- Rear wall of the top beam of a riveting ring.
- Datum: upper face of the beam's bottom plate, at mid-length. That plate is 5,720 mm long and the wall stands on it.
- A bent lid closes the box in front of the wall. Its outer face rises at 2,850 mm from the middle to a height of 177 mm, slopes to 2,564 mm at 650 mm, and runs level between.
- Two lifting lugs are welded to the rear face, 2,130 mm either side of the middle, 570 mm up.
- Riveting pushes the beam up with 71 kN, up to 1,500 mm off centre. The wall takes half the shear, 28 kN.
- Three a year.

The wall is a single 20 mm plate of S355, laser-cut, 5,720 mm long and 660 mm high. One piece avoids a butt weld in the middle, where bending is greatest.

Its edge stands 10 mm outside the lid along the ends, slopes and top, so the lid is welded with a plain fillet on that ledge. The ends are therefore 180 mm high and then slope up over 290 mm of length. The height lost there is where the moment is small.

Even at the 180 mm ends, shear is only 28,000/(180 × 20) = 8 MPa. The thickness serves stiffness and gives the lugs a firm base. There are no holes. The plate weighs about 570 kg, so it is set by crane.

The part in CadQuery (millimetres):

```python
"""Top rear web. z = 0 is the floor, and the datum lies at z = 5120; y = 0 is the middle of the beam's depth, and the wall's rear face lies at y = 400."""

import cadquery as cq

WALL = 20
TOP_Z = 5100
TOP_D = 800
TOP_SIDE = [(2860, 5300), (2570, 5780)]


def front(y=0):
    """Workplane (x, z), facing -y."""
    return cq.Workplane("XZ", origin=(0, y, 0))


def mirrored(half):
    """The right half of an outline, followed by its mirror image."""
    return [*half, *[(-u, v) for u, v in reversed(half)]]


def top_web(y):
    points = mirrored([(TOP_SIDE[0][0], TOP_Z + WALL), *TOP_SIDE])
    return front(y).polyline(points).close().extrude(WALL)


result = top_web(TOP_D / 2)
```
